Inside a robot's gripper coupling, one small part has to hold both a circuit board and the electrical contact. z = 0 is the gripper body's rear face, z pointing away from the gripper.

The face has three M2.5 threads on a 39 mm circle at 90, 210 and 330°, and a 2.5 mm pin at 0° on the same circle, 4 mm high. The board is 49 mm round and 1.6 mm thick, with a 16 mm centre hole and the same three screw holes. Its underside belongs at z = 5, with components hanging 1.2 mm below it. The contact is an 11.06 mm round body, 7.5 mm long, with a 2 mm key at 0° reaching 6.2 mm from the axis; its flange must rest at z = 12. It has live leads. These and the motor's, each about 2 mm thick, leave under the board toward 270°.

Twenty a year.

Live contacts and a bare board call for an insulator, and the contact should hold without a fastener. Acetal does both: the 11.06 mm body presses into an 11 mm bore.

The shape is a 45 mm disc with a post. The disc's rim is 5 mm high and carries the board; inside it a recess, 2.5 mm deep, clears the components. The post is 15 mm across, so it passes the board's hole with 0.5 mm to spare, and ends at z = 12 under the contact's flange.

A 7 mm channel runs from the centre out to 270° for the leads. A 2.6 mm hole for the pin lets the carrier fit one way only, which fixes the contact's angle as well.

At this volume it is turned, the channel milled, and the keyway broached through the post.

CAD program (CadQuery, mm):

```python
"""Contact carrier."""

import cadquery as cq

EASY = 0.1
CLEAR = {2.5: 2.9, 3: 3.4, 4: 4.5, 5: 5.5, 6: 6.6, 8: 9}
TUBE_D = 11
BRAKE_D = 45
BRAKE_PCD = 39
THREE = (90, 210, 330)
SPACER_H = 5
BOARD_HOLE = 16
COUPLING_FACE = 32
CONTACT_FACE, CONTACT_FLANGE, CONTACT_KEY = 15, 2, (2, 6.3)  # the contact's key: its width, and its keyway's floor from the axis
CARRIER_PIN, CARRIER_PIN_AT = (2.5, 8), (BRAKE_PCD / 2, 0)  # the pin lets the carrier fit the gripper body one way only
SHANK_BACK = COUPLING_FACE - 3
CHAMFER = 0.3


def contact_keyway(low, high):
    return (
        cq.Workplane("XY", origin=(0, 0, low))
        .box(CONTACT_KEY[1], CONTACT_KEY[0], high - low, centered=(False, True, False))
    )


broached = True

top, post = SHANK_BACK - CONTACT_FACE - CONTACT_FLANGE, BOARD_HOLE / 2 - 0.5

carrier = (
    cq.Workplane("XZ")
    .polyline([
        (TUBE_D / 2, 0),
        (BRAKE_D / 2 - CHAMFER, 0),
        (BRAKE_D / 2, CHAMFER),
        (BRAKE_D / 2, SPACER_H - CHAMFER),
        (BRAKE_D / 2 - CHAMFER, SPACER_H),
        (16.5, SPACER_H),
        (16.5, 2.5),
        (post, 2.5),
        (post, top - CHAMFER),
        (post - CHAMFER, top),
        (TUBE_D / 2 + CHAMFER, top),
        (TUBE_D / 2, top - CHAMFER),
    ])
    .close()
    .revolve(360, (0, 0), (0, 1))
)

carrier = carrier.cut(
    cq.Workplane("XY").center(0, -BRAKE_D / 2).slot2D(BRAKE_D + 7, 7, 90).extrude(3.5)
)
carrier = carrier.cut(
    cq.Workplane("XY").center(0, -(BRAKE_D + 13) / 2).slot2D(BRAKE_D - 13 + 7, 7, 90).extrude(SPACER_H)
)

carrier = carrier.cut(
    cq.Workplane("XY")
    .polarArray(BRAKE_PCD / 2, THREE[0], 360, len(THREE))
    .circle(CLEAR[2.5] / 2)
    .extrude(SPACER_H)
)
carrier = carrier.cut(
    cq.Workplane("XY").center(*CARRIER_PIN_AT).circle((CARRIER_PIN[0] + EASY) / 2).extrude(SPACER_H)
)

if broached:
    carrier = carrier.cut(contact_keyway(0, top))

result = carrier
```
